An intermediate gear in a robot's wrist needs a fixed axle that stands on one end only.

Take the floor of the gear case as zero and measure toward the cover. The floor has a reamed 12 mm hole, 17.5 deep. The gear is 14 wide and runs from 7 to 21. It turns on one ball bearing, 15 x 32 x 9, from 9.5 to 18.5, whose inner ring stands still. The cover's inner face is at 27.2.

The gears on both sides push the same way: together 1.5 kN, square to the axle, at the middle of the gear. The push reverses with the drive. The gear turns at up to 5,600 rpm in oil. Nothing may work loose, since the case is opened only for overhaul. 2,000 a year.

The axle is a short cantilever, and its root is the place to check. The load acts 14 above the floor: 1,500 N x 14 mm = 21 Nm. On the 12 mm root, with 171 mm³ of section modulus, that is about 123 MPa, and it reverses. 42CrMo4 takes this even at the edge of a press fit, so the pin is turned from bar in that steel.

The root is 12.04 across and 16 long. It is a press fit, and ends 1.5 short of the hole's bottom. A 20 mm collar, 9.5 high, lands on the floor; it squares the pin and carries the bearing at its height.

The bearing's land is 14.99. The inner ring neither turns nor sees a turning load, so it may slide on by hand. A groove 14.3 across and 1.1 wide takes a circlip above it.

The pin ends at 26.5, 0.7 below the cover. If the press fit ever slackened, the cover would stop the pin before it left its hole.

The part in build123d (millimetres):

```python
"""Idler pin. The floor of the gear case is at z = 92, and z rises toward the cover."""

from collections import namedtuple
from build123d import *

Bore = namedtuple("Bore", "face d depth lead", defaults=(0.8,))  # lead: the chamfer at its mouth
Pad = namedtuple("Pad", "face d rise", defaults=(12,))  # a round face that is milled flat, and cleared so far above it
Notch = namedtuple("Notch", "face length")  # a 90 degree vee along the face's y
Profile = namedtuple("Profile", "outside inside", defaults=((),))  # (radius, z) with z rising


def steps(start, *lands, edge=0.5, bore=False):
    """A stepped shaft or bore from lands (diameter, end); every edge that looks toward an end has a lead-in."""
    way, points = -1 if bore else 1, []
    radii = [way * d / 2 for d, _ in lands]
    for k, (d, end) in enumerate(lands):
        a, b = (max(0, min(edge, d, (radii[k] - max(others, default=-999)) / 2)) for others in (radii[:k], radii[k + 1:]))
        points += [(d / 2 - way * a, start), (d / 2, start + a)] if a > 0.2 else [(d / 2, start)]
        points += [(d / 2, end - b), (d / 2 - way * b, end)] if b > 0.2 else [(d / 2, end)]
        start = end
    return tuple(points)


PITCH = {3: 0.5, 4: 0.7, 5: 0.8, 6: 1, 8: 1.25, 10: 1.5, 12: 1.75, 14: 1.5, 16: 2, 18: 1.5, 24: 3, 27: 2, 48: 2, 64: 2, 75: 2}
CENTRE = ((0, 0),)
NOTCH_DEPTH = 1.5
IDLER_PIN = Profile(steps(76, (12.04, 92), (20, 101.5), (14.99, 110.5), (14.3, 111.6), (14.99, 118.5)))  # the oval cover keeps it in
CUT = Mode.SUBTRACT


def outline(points, radius=0, face=Plane.XY):
    """A polygon with rounded corners."""
    turn = sum(a[0] * b[1] - a[1] * b[0] for a, b in zip(points, [*points[1:], points[0]]))
    with BuildSketch(face) as sketch:
        Polygon(*(points if turn > 0 else points[::-1]), align=None)
        if radius:
            fillet(sketch.vertices(), radius)
    return sketch.sketch


def spun(points):
    with BuildPart() as solid:
        revolve(outline(list(points), face=Plane.XZ), Axis.Z)
    return solid.part


def turn(profile):
    """Revolves a turned piece about z."""
    inside = profile.inside or ((0, profile.outside[0][1]), (0, profile.outside[-1][1]))
    revolve(outline([*profile.outside, *inside[::-1]], face=Plane.XZ), Axis.Z)


def before_reamer(d):
    return round(d - (0.2 if d <= 13 else 0.5), 1)


def cutter(feature):
    """The room that one machined feature takes, about z, with its face at z = 0."""
    if isinstance(feature, Notch):
        point, half = spun([(0, -NOTCH_DEPTH), (NOTCH_DEPTH + 0.5, 0.5), (0, 0.5)]), feature.length / 2
        with BuildPart() as vee:
            extrude(outline([(0, -NOTCH_DEPTH), (NOTCH_DEPTH + 0.5, 0.5), (-NOTCH_DEPTH - 0.5, 0.5)], face=Plane.XZ), half, both=True)
            add([Pos(0, y) * point for y in (-half, half)])
        return vee.part
    r = feature.d / 2
    if isinstance(feature, Pad):
        return spun([(0, 0), (r, 0), (r, feature.rise), (0, feature.rise)])
    floor = [(r, -feature.depth), (0, -feature.depth)]
    if isinstance(feature, Bore):
        return spun([(0, 0.2), *([(r + feature.lead + 0.2, 0.2), (r, -feature.lead)] if feature.lead else [(r, 0.2)]), *floor])
    if feature.kind == "tap":
        core, end = r - PITCH[feature.d] / 2, -feature.depth - 2 * PITCH[feature.d]
        floor = [(r, -feature.depth), (core, -feature.depth), (core, end), (0, end)]
    if feature.kind == "ream pointed":  # a 118 degree drill goes before the reamer
        core = before_reamer(feature.d) / 2
        floor = [(r, -feature.depth), (core, -feature.depth), (0, -feature.depth - 0.6 * core)]
    mouth = [(feature.sink[0] / 2, 0.5), (feature.sink[0] / 2, -feature.sink[1]), (r, -feature.sink[1])] if feature.sink else [(r, 0.5)]
    return spun([(0, 0.5), *mouth, *floor])


def machine(*features):
    """Cuts pads, bores, notches and hole patterns."""
    tools = [(feature, cutter(feature)) for feature in features]
    add([feature.face.location * Pos(*at) * tool for feature, tool in tools for at in getattr(feature, "at", CENTRE)], mode=CUT)


def turned(profile, *features):
    with BuildPart() as piece:
        turn(profile)
        if features:
            machine(*features)
    return piece.part


result = turned(IDLER_PIN)
```
